- What it does: carries the tyre of a robot's drive wheel on the gearmotor's shaft.
- Positions are from the gear's mounting face, outwards.
- Shaft: 12 mm, ending at 40 mm with an M5 thread. Its 4 × 4 × 14 mm key is centred at 30.5 mm and stands 1.5 mm above the shaft.
- Behind the hub: a spacer, 16 mm across, ends at 20.5 mm. Fixed screw heads reach 19 mm, on a 46 mm circle.
- In front: an M5 screw with a washer 18 mm across clamps the hub.
- Tyre: polyurethane, bore 126 mm, 32 mm wide, bonded on from 22 to 54 mm.
- Loads: 240 N across the shaft, 8 N m peak torque.
- Fifty robots a year, two wheels each.

Tyre seat and bore must run true to each other, so both are turned in one chucking from aluminium 6061. The dish and its holes are milled, and the keyway is broached.

The tyre reaches 14 mm past the shaft's end. A dished wheel answers that: an 8 mm web at the back, a 5 mm rim reaching forwards, and a 32 mm boss in the middle. A 1.5 mm flange, 129 mm across, stops the tyre at 22 mm, and the web stays 1.5 mm clear of the fixed screw heads.

The boss is 20 mm long and ends 0.5 mm beyond the shaft, so the washer clamps the hub and not the shaft's end.

At 8 N m the key pushes with 1.3 kN on about 15 mm², or 89 MPa, well within 6061. Six 25 mm holes in the web save about 64 g a wheel.

CAD program (build123d, mm):

```python
"""Wheel hub."""

from build123d import *

LEAD_IN = 0.5
TRACK = 330
TYRE_WIDTH = 32
RIM_D = 126
DRIVE_X = 127
SHAFT_D = 12
HUB, HUB_BOSS, HUB_WEB, RIM_INSIDE, RIM_FLANGE = 20, 32, 8, 116, (129, 1.5)
RIM_Z = TRACK / 2 - DRIVE_X - TYRE_WIDTH / 2
HUB_Z = RIM_Z - RIM_FLANGE[1]
HUB_HOLES, HUB_HOLE_D, HUB_HOLE_CIRCLE = 6, 25, 76
HUB_KEY = (4, 14)
HUB_KEYWAY = 7.8


def turned(*outline):
    """Half a section about z, from (diameter, z) pairs."""
    with BuildSketch(Plane.XZ) as section:
        Polygon(*((d / 2, z) for d, z in outline), align=None)
    return section.sketch


front, c = RIM_Z + TYRE_WIDTH, LEAD_IN
with BuildPart() as hub:
    revolve(turned((SHAFT_D + 2 * c, HUB_Z), (RIM_FLANGE[0], HUB_Z), (RIM_FLANGE[0], RIM_Z), (RIM_D, RIM_Z),
                   (RIM_D, front - 2 * c), (RIM_D - 4 * c, front), (RIM_INSIDE, front), (RIM_INSIDE, HUB_Z + HUB_WEB), (HUB_BOSS, HUB_Z + HUB_WEB),
                   (HUB_BOSS, HUB_Z + HUB), (SHAFT_D, HUB_Z + HUB), (SHAFT_D, HUB_Z + c)), Axis.Z)
    with PolarLocations(HUB_HOLE_CIRCLE / 2, HUB_HOLES):
        Hole(HUB_HOLE_D / 2)
    Box(HUB_KEYWAY, HUB_KEY[0], front, align=(Align.MIN, Align.CENTER, Align.MIN), mode=Mode.SUBTRACT)

result = hub.part
```
